- Roof of a small quadcopter and top half of its four guard rings; 100,000 a year.
- Datum: ground, midway between rotors; nose to −y; mm.
- Propellers, 60.5 across, at (±48, ±36) draw air down through rings 75 outside.
- Lower shell: meets at z 23, round the ducts at z 20.9. Eighteen 1.4 mm screws from below: in each ring at radius 34.6, straight outboard and 60° and 120° from there toward nose or tail; also (±38, 0), (±10.9, −23.6), (±8.2, 53).
- Motor mounts, one in each ring, with a wide arm inward and two struts: the struts' lugs, tops at z 19.8, are clamped between the shells at the outboard and 120° screws.
- Battery latch, in the lower shell's floor, bends up: to be stopped at (0, 53), z 20.5.
- Camera, 18.6 wide, tilts on 3 mm trunnions at y −50, z 28.5; tongues of the lower shell close their seats.
- Two gears at y −50 and −33.9, outer faces at x 13, must stay on their shafts.
- Tilt servo, top at z 32.6, rear end at y −21.9: to be held down and pushed forward into mesh.
- Sensor turret, 22.6 × 27.4, centred at y −25.2, floor at z 43.2; two 1.4 mm screws from below at (5.5, −31.5) and (−5.5, −18.9), and its lead, whose plug needs a 5.2 mm hole, at (5.5, −18.9).
- Power button, 9.6 across, at y 0.8; its leaf is held at y 17.
- Mould without slides.

One piece has to cover the fuselage and cap four rings, so I mould it in ABS with 1 mm walls. The ducts are 64 mm across, which leaves the propellers 1.8 mm, and their upper inner edges have a 3.6 mm radius to lead the air in.

Screws alone would let the thin ring halves slide sideways. Twelve tapered ribs therefore reach down into the lower shell's ring channels and bear on both walls, and the four fuselage bosses end in 1 mm spigots.

The trunnion bores are 3.2 mm, open below through slots whose flanks lean 3.5°. The mould's halves can shut on those faces without a slide. Two ribs in the left cheek stand about 0.5 mm off the gears and keep them on.

The turret sits in a shallow recess, located by a peg. The mould is fed through that peg, so the gate mark is hidden. The button's opening leaves 0.25 mm all round, and a small boss under the roof carries its leaf.

The model, in build123d:

```python
"""Upper shell."""

import math
from functools import cache
from build123d import *

WALL = 1.0
DRAFT, SHUT_OFF = 1.0, 3.5  # on walls, and where a mould's halves slide shut on each other
PILOT = 1.1
CLEAR = 1.6
BOSS = 3.1
SCREW_LONG = 8
SCREW_RING = 6
ROTOR_X, ROTOR_Y = 48, 36
RING_OUT, RING_IN = 37.5, 32
RING_BOTTOM, LIP_SEAM, SEAM, RING_TOP = 17, 20.9, 23, 24.6
LIP_R, RIM_R, NOTCH_R, RING_TAPER = 3.6, 0.9, 4, 5
SCOOP_R = 32.5  # where the ducts bite into the fuselage
FLOOR, SCREW_PAD = RING_BOTTOM + WALL, RING_BOTTOM - 0.3
ROTORS = {  # place, heading of the wide arm, heading of one blade, sense of rotation seen from above
    "front left": ((ROTOR_X, -ROTOR_Y), 120, 50, -1),
    "front right": ((-ROTOR_X, -ROTOR_Y), 60, 27, 1),
    "rear right": ((-ROTOR_X, ROTOR_Y), -60, 102, -1),
    "rear left": ((ROTOR_X, ROTOR_Y), -120, 84, 1),
}
CENTRES = [r[0] for r in ROTORS.values()]
STRUT_ANGLES = (120, -120)  # from the wide arm
KEY_ANGLES, KEY_TIP, SPIGOT = (90, 150, 210), 19.4, 1  # ribs (from the wide arm, the way the rotor turns) and bosses that locate one shell in the other
BACK = [
    (-64.0, 12.8, 11.0, 0.2, 15.8, 0, 0), (-63.2, 12.8, 21.4, 0.4, 15.9, 0, 1), (-62.6, 12.8, 28.0, 0.8, 16.0, 0, 1), (-61.4, 12.8, 37.0, 1.0, 16.2, 0, 1),
    (-59.6, 12.8, 40.8, 1.1, 16.3, 0, 1), (-56, 12.8, 43.1, 1.2, 16.5, 0, 1), (-50, 12.8, 44.3, 1.3, 16.7, 0, 1),
    (-38, 12.8, 44.8, 1.3, 16.6, 0, 0.9), (-28, 12.6, 44.5, 1.3, 16.7, 0.5, 0.5), (-20, 12.5, 44.0, 1.3, 17.0, 3, 0.15),
    (-12, 12.3, 43.3, 1.3, 17.3, 8.2, 0), (-6, 12.1, 42.7, 1.3, 17.5, 14, 0), (0, 12.0, 42.1, 1.3, 17.5, 17, 0),
    (6, 11.9, 41.4, 1.3, 17.5, 14, 0), (12, 11.7, 40.4, 1.3, 17.4, 8.2, 0), (20, 11.4, 38.9, 1.3, 17.2, 3, 0),
    (28, 11.1, 37.1, 1.3, 16.9, 0.5, 0), (40, 10.6, 34.2, 1.2, 16.3, 0, 0), (50, 10.1, 31.1, 1.1, 14.7, 0, 0),
    (55, 9.8, 29, 1.2, 13.2, 0, 0), (58, 9.6, 26, 1.7, 11.8, 0, 0), (59.6, 9.5, 21.1, 1.1, 10.8, 0, 0),
]
FACET, BACK_SECTIONS = 3, 47
BAY_W, BAY_END, BROW, SILL = 9.8, -41.3, 39, 11
JAMB = 0.9  # the edges of the bay's mouth stand so far forward at the seam, which gives the moulds their shut-off
TILT_Y = -50
TILT_Z = 28.5
TRUNNION, SEAT_W, BULGE_R, BULGE_X = 3, 5.2, 4.5, 17.3
GEAR_M = 0.5
GEAR_TEETH = 34
PINION_TEETH = 30
GEAR_X = 11.4
GEAR_W = 1.6
SERVO_Y = TILT_Y + GEAR_M * (GEAR_TEETH + PINION_TEETH) / 2 + 0.1  # spread for the trunnions' play and the mouldings' scatter
SERVO_L = 16
SERVO_T = 8.2
SERVO_NOSE = 4
TURRET_Y, TURRET_W, TURRET_L, TURRET_CORNER = -25.2, 22.6, 27.4, 4
TURRET_SEAT = 43.2
TURRET_SCREWS, TURRET_LEAD = [(5.5, -6.3), (-5.5, 6.3)], (5.5, 6.3)
TURRET_BOARD = (17.4, 21)
TURRET_BOARD_Z = 46.3
LEAD_HOLE = 5.2
TURRET_PEG = (0, TURRET_BOARD[1] / 2)
PEG_D = 2.4
BUTTON_Y, BUTTON_D, BUTTON_NECK, BUTTON_END, BUTTON_GAP = 0.8, 9.6, 4.4, 7.4, 0.25
LEAF_Z, LEAF_PEG = 38.8, 17
LUG_R = 34.6
LUG_TOP = 19.8
LATCH_STOP = (53, 2.5)
WEB_SCREWS = [(38, 0), (-38, 0)]
DEEP_SCREWS, DEEP_SEAT = [(10.9, -23.6), (-10.9, -23.6), (8.2, 53), (-8.2, 53)], 19


def lean(height, angle=DRAFT):
    return abs(height) * math.tan(math.radians(angle))


def polar(centre, radius, angle):
    return centre[0] + radius * math.cos(math.radians(angle)), centre[1] + radius * math.sin(math.radians(angle))


def block(x0, x1, y0, y1, z0, z1):
    return Solid.make_box(abs(x1 - x0), abs(y1 - y0), abs(z1 - z0), Plane((min(x0, x1), min(y0, y1), min(z0, z1))))


def pin(at, root, tip, d, draft=0.0):
    """An upright boss or hole, d across at its tip and wider by the draft at its root."""
    place = Plane((*at, tip), z_dir=(0, 0, root - tip))
    if draft:
        return Solid.make_cone(d / 2, d / 2 + lean(root - tip, draft), abs(root - tip), place)
    return Solid.make_cylinder(d / 2, abs(root - tip), place)


def rod(start, way, length, d, draft=0.0):
    """A round pin or hole in any direction, d across at its start."""
    place = Plane(start, z_dir=way)
    return Solid.make_cone(d / 2, d / 2 + lean(length, draft), length, place) if draft else Solid.make_cylinder(d / 2, length, place)


def rib(x0, x1, y0, y1, root, tip, draft=0.6):
    """A block of these sizes at its tip, wider by the draft at its root."""
    with BuildPart() as p:
        with BuildSketch(Plane(((x0 + x1) / 2, (y0 + y1) / 2, tip))):
            Rectangle(abs(x1 - x0), abs(y1 - y0))
        extrude(amount=root - tip, taper=-draft)
    return p.part


def prism(place, corners, length):
    """A polygon drawn on this plane, extruded by half the length to each side."""
    with BuildPart() as p:
        with BuildSketch(place):
            Polygon(*corners, align=None)
        extrude(amount=length / 2, both=True)
    return p.part


def octagon(w, h, corner, inset=0.0, place=Plane.XY):
    with BuildSketch(place) as s:
        Rectangle(w - 2 * inset, h - 2 * inset)
        chamfer(s.vertices(), corner - 0.6 * inset)
    return s.sketch


RING_SCREWS = [polar(centre, LUG_R, arm + turn) for centre, arm, *_ in ROTORS.values() for turn in STRUT_ANGLES]
SEAT_SCREWS = WEB_SCREWS + [polar(centre, LUG_R, arm + 180) for centre, arm, *_ in ROTORS.values()]  # in the webs, and at each ring's outer corner
SERVO_END = SERVO_Y - SERVO_NOSE + SERVO_L


def even(rows, count):
    """Rows at even steps on smooth curves through the given ones, which keeps a loft from bulging."""
    steps = [math.hypot(b[0] - a[0], b[2] - a[2], 0.4 * (b[5] - a[5])) for a, b in zip(rows, rows[1:])]
    rates = [[(v - u) / h for u, v in zip(a, b)] for a, b, h in zip(rows, rows[1:], steps)]
    slopes = [rates[0], *([2 * p * q / (p + q) if p * q > 0 else 0 for p, q in zip(a, b)] for a, b in zip(rates, rates[1:])), rates[-1]]
    out = []
    for i in range(count):
        s, k = i * sum(steps) / (count - 1), 0
        while k < len(steps) - 1 and s > steps[k]:
            s, k = s - steps[k], k + 1
        t, h = s / steps[k], steps[k]
        out.append([(1 + 2 * t) * (1 - t) ** 2 * a + t * (1 - t) ** 2 * h * p + t * t * (3 - 2 * t) * b + t * t * (t - 1) * h * q
                    for a, b, p, q in zip(rows[k], rows[k + 1], slopes[k], slopes[k + 1])])
    return out


def hull(rows, count, side, wall):
    """The fuselage above (side 1) or below (-1) the seam: a crowned face between two creases, and flanks that flare into the webs. With wall: the room inside."""
    rows, sections = even(rows, count), []
    for k, (y, x, z, crown, waist, flare, facet) in enumerate(rows):
        a, b = rows[max(k - 1, 0)], rows[min(k + 1, count - 1)]
        along = Vector(b[0] - a[0], side * (b[2] - a[2])).normalized()
        y, high = y + wall * along.Y, side * (z - SEAM) - wall * along.X
        x, waist, blend = x - 0.8 * wall, waist - 1.05 * wall, math.tanh(flare / 3.5)
        foot = -2.6 + blend * (3.3 - wall)
        if side > 0 and y < TILT_Y:  # the nose runs on below the seam
            foot -= 14 * ((y - TILT_Y) / (BACK[0][0] - TILT_Y)) ** 2
        out, rise = waist - x, high - foot
        back, low = y + facet * FACET * along.Y, high - facet * FACET * along.X - (1 - facet) * 0.097 * rise
        flank = [(x + (0.25 + 0.5 * facet) * out, low), (x + (0.68 + 0.16 * facet) * out, low - 0.19 * rise), (waist - 0.08 * out, low - 0.43 * rise),
                 (waist - 0.04 * out + 0.04 * flare, foot + (0.23 - 0.115 * blend) * rise), (waist - 0.02 * out + 0.42 * flare, foot + (0.11 - 0.035 * blend) * rise), (waist + flare, foot)]
        left, right = ([Vector(way * u, back, SEAM + side * v) for u, v in flank] for way in (1, -1))
        ends = [Vector(way * (waist + flare), back, SEAM + side * min(foot - 1.4, -4)) for way in (1, -1)]
        roof = [Vector(u, y, SEAM + side * v) for u, v in ((-x, high), (0, high + 2 * crown), (x, high))]
        sections.append(Wire([Edge.make_bezier(*roof), Edge.make_line(roof[2], left[0]), Edge.make_bezier(*left), Edge.make_line(left[-1], ends[0]),
                              Edge.make_line(*ends), Edge.make_line(ends[1], right[-1]), Edge.make_bezier(*right[::-1]), Edge.make_line(right[0], roof[0])]))
    return Solid.make_loft(sections)


def ring_plan(inset, z):
    """The four rings and the webs between them, seen from above."""
    r, notch = RING_OUT - inset, NOTCH_R + inset
    angle = math.degrees(math.asin(ROTOR_Y / (RING_OUT + NOTCH_R)))
    centre = (ROTOR_X, ROTOR_Y)
    start, end = polar(centre, r, -angle), polar(centre, r, 180)
    with BuildSketch(Plane.XY.offset(z)) as plan:
        with BuildLine():
            ThreePointArc(start, polar(centre, r, 90), end)
            mirror(about=Plane.XZ)
            RadiusArc((start[0], -start[1]), start, notch)
            mirror(about=Plane.YZ)
            Line(end, (-end[0], end[1]))
            Line((end[0], -end[1]), (-end[0], -end[1]))
        make_face()
    return plan.sketch


@cache
def ring_caps(wall):
    """The rounded tops of the rings and webs. With wall: the room inside."""
    with BuildPart() as caps:
        extrude(ring_plan(wall, LIP_SEAM - 4 * wall), RING_TOP - LIP_SEAM + 3 * wall, dir=(0, 0, 1))
        if not wall:
            fillet(caps.edges().group_by(Axis.Z)[-1].filter_by(GeomType.CIRCLE), RIM_R)
        add([pin(c, 0, 2 * SEAM, 2 * (RING_IN + wall)) for c in CENTRES], mode=Mode.SUBTRACT)
        lips = caps.edges().filter_by(GeomType.CIRCLE).group_by(Axis.Z)[-1]
        fillet([e for e in lips if abs(e.radius - RING_IN - wall) < 0.01], LIP_R - wall)
    return caps.part


def bay(wall, side):
    """The camera's bay in the upper (side 1) or lower shell, widening away from the seam. With wall: with the cheeks' inner walls."""
    root, tip, edge = SEAM + side * 26, SEAM - side * 5, BROW if side > 0 else SILL
    if wall:
        return rib(-BAY_W - wall, BAY_W + wall, -80, BAY_END + wall, root, tip, 0.6)
    end = [(BAY_END - JAMB, tip), (BAY_END - JAMB, SEAM - side), *((BAY_END + lean(z - tip, 0.6), z) for z in (edge, root))]
    return rib(-BAY_W, BAY_W, -80, BAY_END + 1, root, tip, 0.6) & prism(Plane.YZ, [(-79, tip), *end, (-79, root)], 4 * BAY_W)


def turret_seat(wall):
    with BuildPart() as seat:
        extrude(octagon(TURRET_W, TURRET_L + 0.6 * wall, TURRET_CORNER, -wall, Plane((0, TURRET_Y - 0.3 * wall, TURRET_SEAT - wall))), 6, taper=-DRAFT)
    return seat.part


@cache
def upper_room(wall):
    """All that lies inside the upper shell's wall."""
    with BuildPart() as room:
        add(hull(BACK, BACK_SECTIONS, 1, wall))
        add([pin(c, 2 * SEAM, SEAM - 6, 2 * (SCOOP_R + wall), 0.6) for c in CENTRES], mode=Mode.SUBTRACT)
        add(ring_caps(wall))
        add([bay(wall, 1), turret_seat(wall)], mode=Mode.SUBTRACT)
    return room.part


def bay_mouth(side):
    """The opening from the bay into the fuselage, under the brow or over the sill."""
    return rib(-BAY_W + 0.4, BAY_W - 0.4, BAY_END - JAMB - 0.6, BAY_END + 1.8, SEAM - side * 5, BROW if side > 0 else SILL)


def cheek_slots(x0, x1, width, root):
    """Where the lower shell's tongues rise into the cheeks' inner walls and close the trunnions' seats."""
    flank = [(width / 2 + lean(TILT_Z - z, SHUT_OFF), z) for z in (root, TILT_Z)]
    outline = prism(Plane.YZ, [(TILT_Y + way * u, z) for way in (1, -1) for u, z in flank[::way]], 4 * BAY_W)
    return [rib(way * x0, way * x1, TILT_Y - width, TILT_Y + width, root, TILT_Z) & outline for way in (1, -1)]


def trunnion_bore():
    return rod((-BAY_W - 1.8, TILT_Y, TILT_Z), (1, 0, 0), 2 * BAY_W + 3.6, TRUNNION + 0.2)


def gear_keepers():
    """Ribs in the left cheek that keep the two gears on their shafts."""
    return [rib(GEAR_X + GEAR_W + 0.5, BULGE_X + 1, y - 0.45, y + 0.45, TURRET_SEAT + 1, TILT_Z - 1.5) for y in (TILT_Y, SERVO_Y)]


def ring_keys():
    """Ribs across the rings' caps, whose tapered tips reach into the lower shell's channels and bear on both walls."""
    inner, outer = RING_IN + WALL + 0.15, RING_OUT - WALL - 0.08
    waist = outer - lean(SEAM - KEY_TIP - 0.7, RING_TAPER)
    key = prism(Plane.XZ, [(inner - 0.6, RING_TOP), (inner - 0.6, LIP_SEAM), (inner, LIP_SEAM), (inner, KEY_TIP + 0.7), (inner + 0.5, KEY_TIP), (waist - 0.5, KEY_TIP), (waist, KEY_TIP + 0.7),
                           (outer, SEAM), (outer + 0.4, SEAM), (outer + 0.4, RING_TOP)], 2) & rib(0, RING_OUT, -0.45, 0.45, RING_TOP, KEY_TIP)
    return [key.moved(Location((*centre, 0), (0, 0, arm + sense * a))) & ring_caps(0.6 * WALL) for centre, arm, _, sense in ROTORS.values() for a in KEY_ANGLES]


def roof_height(y):
    (y0, _, z0, c0, *_), (y1, _, z1, c1, *_) = next((a, b) for a, b in zip(BACK, BACK[1:]) if b[0] >= y)
    return z0 + c0 + (z1 + c1 - z0 - c0) * (y - y0) / (y1 - y0)


def lip_seats(radius):
    return [pin(c, LIP_SEAM, SEAM + 2, 2 * radius) for c in CENTRES]


def button_plan(gap, z):
    """The round power button and its neck."""
    with BuildSketch(Plane((0, BUTTON_Y, z))) as plan:
        Circle(BUTTON_D / 2 + gap)
        Rectangle(BUTTON_NECK + 2 * gap, BUTTON_END + gap, align=(Align.CENTER, Align.MIN))
    return plan.sketch


@cache
def make_upper_shell():
    with BuildPart() as bulges:  # over the trunnions
        for way in (1, -1):
            with BuildSketch(Plane.YZ.offset(way * (BULGE_X - 3))):
                with Locations((TILT_Y, TILT_Z - 4)):
                    SlotCenterToCenter(8, 2 * BULGE_R + 0.6, 90)
            extrude(amount=way * 3, taper=8)
        with BuildSketch(Plane.XZ):
            Polygon((-BULGE_X, SEAM + 0.4), (BULGE_X, SEAM + 0.4), (BULGE_X - 0.9, TILT_Z + 6), (0.9 - BULGE_X, TILT_Z + 6), align=None)
        extrude(amount=70, mode=Mode.INTERSECT)
    with BuildPart() as shell:
        add(hull(BACK, BACK_SECTIONS, 1, 0))
        add(bulges.part)
        add([pin(c, 2 * SEAM, SEAM - 6, 2 * SCOOP_R, 0.6) for c in CENTRES], mode=Mode.SUBTRACT)
        add(ring_caps(0))
        add(upper_room(WALL).cut(*gear_keepers()), mode=Mode.SUBTRACT)
        add(block(-99, 99, -99, 99, 0, SEAM).cut(*lip_seats(LUG_R)), mode=Mode.SUBTRACT)
        add([bay(0, 1), turret_seat(0)], mode=Mode.SUBTRACT)
        add([bay_mouth(1), *cheek_slots(BAY_W - 0.6, BAY_W + 1.8, SEAT_W, SEAM - 1), trunnion_bore()], mode=Mode.SUBTRACT)
        extrude(button_plan(BUTTON_GAP, LEAF_Z), 8, mode=Mode.SUBTRACT)
        add([pin((0, LEAF_PEG), roof_height(LEAF_PEG) - 0.7, LEAF_Z, BOSS, DRAFT), pin((0, LEAF_PEG), LEAF_Z + 0.2, LEAF_Z - 1.2, 1.5)])  # for the button's leaf
        add(pin((TURRET_PEG[0], TURRET_Y + TURRET_PEG[1]), TURRET_SEAT - 0.3, TURRET_BOARD_Z - 0.1, PEG_D, DRAFT))  # locates the turret
        holes = [(at, CLEAR) for at in TURRET_SCREWS] + [(TURRET_LEAD, LEAD_HOLE)]
        add([pin((x, TURRET_Y + y), TURRET_SEAT - 2, TURRET_SEAT + 1, d) for (x, y), d in holes], mode=Mode.SUBTRACT)
        top = TILT_Z + SERVO_T / 2  # a rib holds the servo down, and its ramp draws it into mesh
        add(rib(-0.45, 0.45, SERVO_Y + 3, SERVO_END + 2, TURRET_SEAT - 0.6, top - 3.4))
        add(prism(Plane.YZ, [(SERVO_Y, top), (SERVO_END + 0.05, top), (SERVO_END + 0.05, top - 1), (SERVO_END + 1.55, top - 4), (SERVO_Y, top - 4)], 2), mode=Mode.SUBTRACT)
        add([pin(at, RING_TOP, LUG_TOP, BOSS - 0.1, 0.6) & ring_caps(0.6 * WALL) for at in RING_SCREWS + SEAT_SCREWS])
        add(ring_keys())
        add([pin(at, min(roof_height(at[1]) - 1.6, TURRET_SEAT - 0.5), SEAM - SPIGOT, BOSS - 0.2, 0.6) for at in DEEP_SCREWS])
        add(pin((0, LATCH_STOP[0]), roof_height(LATCH_STOP[0]) - 0.6, FLOOR + LATCH_STOP[1], 1.8, 0.6))  # saves the latch from being bent too far
        add([pin(at, LUG_TOP - 1, SCREW_PAD + SCREW_RING + 0.55, PILOT, 0.5) for at in RING_SCREWS + SEAT_SCREWS], mode=Mode.SUBTRACT)
        add([pin(at, SEAM - SPIGOT - 1, DEEP_SEAT + SCREW_LONG + 0.6, PILOT, 0.5) for at in DEEP_SCREWS], mode=Mode.SUBTRACT)
    return shell.part


result = make_upper_shell()
```
